We need the pushing face of a 3 kg sumo robot. It leans back at 73 degrees to the ring, and its lower edge must be set 1 mm above the ring, with 1 mm of adjustment up or down its slope. That is done from the front, with the robot standing on its wheels.

Two brackets carry it from behind, 67 mm either side of the centre line. Each has an M3 thread 6 mm up the slope from the blade's edge, and a slot 3.4 mm wide along the slope, centred 52 mm up. A card of 174 x 60 mm is glued on the front from 10 mm up, and must lie flat. Infrared sensors look out over the top, from 75.3 mm above the ring. The class gauge is 200 mm wide. An opponent knocks it with 140 N. One a year.

A flat plate does this job: 2 mm 5052-H32 aluminium, cut by laser, 188 wide and 76 up the slope. Raised by its full millimetre, its top stands 75.2 mm over the ring, just under the sensors' view.

A knock of 140 N in the middle, spread over the height, bends it between the brackets: 140 × 134 / 4 = 4,690 N mm on 50.7 mm³, or 93 MPa. The alloy yields at about 190. A blow on the lower edge alone is harsher and should be tried.

The adjustment sits at the two lower points, which stay clear of the card. There the plate has upright slots with 1 mm of travel each way, so two screws in front free it and lock it. The upper points lie under the card, where a screw head would lift it. They are plain 3 mm holes, reamed for flush studs that slide in the brackets' slots.

CAD program (CadQuery, mm):

```python
"""Blade."""

import cadquery as cq

SIDES = (-1, 1)
SHEET = 2  # aluminium 5052-H32
M3_CLEAR = 3.4
STUD_M = 3
BLADE_W = 188
BLADE_H = 76
BLADE_CORNER = 2
BLADE_BOLT_X, BLADE_SCREW_S = 67, 6
BLADE_STUD_S = 52  # flush studs under the label, which slide in the brackets' slots under wave washers
BLADE_SET = 1  # up or down: the gap is set on a shim, with the robot on its wheels, by the two screws in front

result = (
    cq.Workplane("XY")
    .box(BLADE_W, BLADE_H, SHEET, centered=(True, False, False))
    .edges("|Z")
    .fillet(BLADE_CORNER)
    .cut(
        cq.Workplane("XY")
        .pushPoints([(k * BLADE_BOLT_X, BLADE_SCREW_S) for k in SIDES])
        .slot2D(2 * BLADE_SET + M3_CLEAR, M3_CLEAR, 90)
        .extrude(SHEET)
    )
    .cut(
        cq.Workplane("XY")
        .pushPoints([(k * BLADE_BOLT_X, BLADE_STUD_S) for k in SIDES])
        .circle(STUD_M / 2)
        .extrude(SHEET)
    )
)
```
